Furniture should meet something soft before it meets the hard front bumper of our robot vacuum cleaner. This part does that, lying in a groove round the bumper.

Measured from the robot's upright axis and the floor:
- Groove floor: radius 152.2 mm, from 28.3 to 33.2 mm high.
- The groove's flanks open outward to about 5.4 mm high at the bumper's face, radius 153.2 mm.
- The groove stops on each side 14 mm ahead of the axis.

The robot weighs 2.6 kg, runs at 0.3 m/s and can push with 25 N. The part must not mark painted wood, and sees household cleaners and sunlight. Nothing may pass radius 155 mm. We need 60,000 a year.

A knock brings 2.6 x 0.3² / 2 = 0.12 J, so a thin soft band is enough. I choose EPDM, which stands sunlight and cleaners. Ordinary EPDM filled with carbon black can leave streaks on paint, so the order must name a non-marking, non-staining grade.

The band reaches radius 155 mm, which leaves about 1.8 mm of rubber proud of the bumper. It is 2.8 mm deep in all and 5.5 mm high outside. Its root tapers by 0.3 mm on each side to fill the groove. As the groove opens outward it cannot hold the strip, so the strip is glued in.

An extruded length would also bend to this radius. Compression moulding gives the arc, the length and both square ends at once, so nobody has to cut it on the line. The mould parts at mid-height, and the section is the same above and below.

The part in CadQuery (millimetres):

```python
"""Buffer strip. The robot's axis is z and its nose points to -y; z = 0 lies 24 mm below the floor."""

import cadquery as cq

BUMPER_R = 153.3
STRIP_Z, STRIP_R, STRIP_END = (52, 57.5), 155, -14

(low, high), root = STRIP_Z, BUMPER_R - 1.1
profile = [
    (root, low + 0.3),
    (root + 1.2, low),
    (STRIP_R, low),
    (STRIP_R, high),
    (root + 1.2, high),
    (root, high - 0.3),
]

front = cq.Workplane("XY").box(400, 200 + STRIP_END, 120, centered=False).translate((-200, -200, 0))

strip = (
    cq.Workplane("XZ")
    .polyline(profile)
    .close()
    .revolve(360, (0, 0, 0), (0, 1, 0))
    .intersect(front)
)

result = strip
```
